This is the bottom rail in each side wall of a welded transformer cabinet. It fills the 584 mm between two corner posts, flush with them outside, and reaches from the ground to the panel opening at 124 mm. Two bearers with the transformers on them butt against its inner face, 170 mm either side of the middle and 4 to 80 mm above the ground; the floor sheet rests on it 2 mm above the ground. A side panel 22 mm deep stands over it with a gap of 2 mm, which must be covered from behind, on two pegs with 6.5 mm shanks, 200 mm either side of the middle and 12 mm behind the face. When the cabinet is lifted by its posts, take its 550 kg as hanging on two such rails, more on one than on the other. Yearly need: 600, for a dusty room.

The bearers load this rail only while the cabinet hangs. As a safe case I let one rail take all 5.4 kN. Each bearer then brings 2.7 kN, 122 mm from the nearer post: 330 N m. The folded section has a modulus of about 11,300 mm³, which makes 29 MPa, so 2 mm DC01 sheet is enough. It is laser-cut and folded three times.

The web is 124 mm high and flat where the bearers' ends are welded on. A flange 30 mm deep at the bottom carries the edge of the floor sheet.

At the top the sheet turns inward as a ledge and then up as a lip, 22 mm behind the face. The lip rises 15 mm and so laps 13 mm behind the panel, which shuts off the view through the gap. The ledge has two 7 mm holes, in which the pegs find their places before they are welded.

The part in build123d (millimetres):

```python
"""Side sill."""

from build123d import *

FRAME_T = 2
DEPTH = 720
POST_W = 68
SILL_H = 124
RAIL_FLANGE = 30
REBATE, LIP = 22, 15
SIDE_OPENING = DEPTH - 2 * POST_W
PEG_X = 200
PEG_IN = 12
PEG_HOLE = 7


def folded(points, t):
    """Section of a sheet that is folded square along a centre line."""
    line = [Vector(point) for point in points]
    normals = [Vector(0, 0, 1).cross(b - a).normalized() * (t / 2) for a, b in zip(line, line[1:])]
    shifts = [normals[0], *(a + b for a, b in zip(normals, normals[1:])), normals[-1]]
    left, right = ([point + shift * side for point, shift in zip(line, shifts)] for side in (1, -1))
    with BuildSketch() as section:
        Polygon(*right, *reversed(left), align=None)
        for k in range(1, len(line) - 1):
            sides = (left, right) if normals[k - 1].cross(normals[k]).Z > 0 else (right, left)
            for side, radius in zip(sides, (t, 2 * t)):
                fillet(section.vertices().sort_by_distance(side[k])[0], radius)
    return section.sketch


def profile(points, t, length):
    """A folded length along x; the points are its centre line in y and z."""
    with BuildPart() as member:
        with BuildSketch(Plane.YZ.offset(-length / 2)):
            add(folded(points, t))
        extrude(amount=length)
    return member.part


length = SIDE_OPENING
height = SILL_H
below = False
above = True

mid = FRAME_T / 2
low = [(REBATE + mid, -LIP), (REBATE + mid, mid)] if below else [(RAIL_FLANGE, mid)]
high = [(REBATE + mid, height - mid), (REBATE + mid, height + LIP)] if above else [(RAIL_FLANGE, height - mid)]
with BuildPart() as member:
    add(profile([*low, (mid, mid), (mid, height - mid), *high], FRAME_T, length))
    if above:
        with Locations((0, PEG_IN, height)), GridLocations(2 * PEG_X, 0, 2, 1):
            Hole(PEG_HOLE / 2, FRAME_T)

result = member.part
```
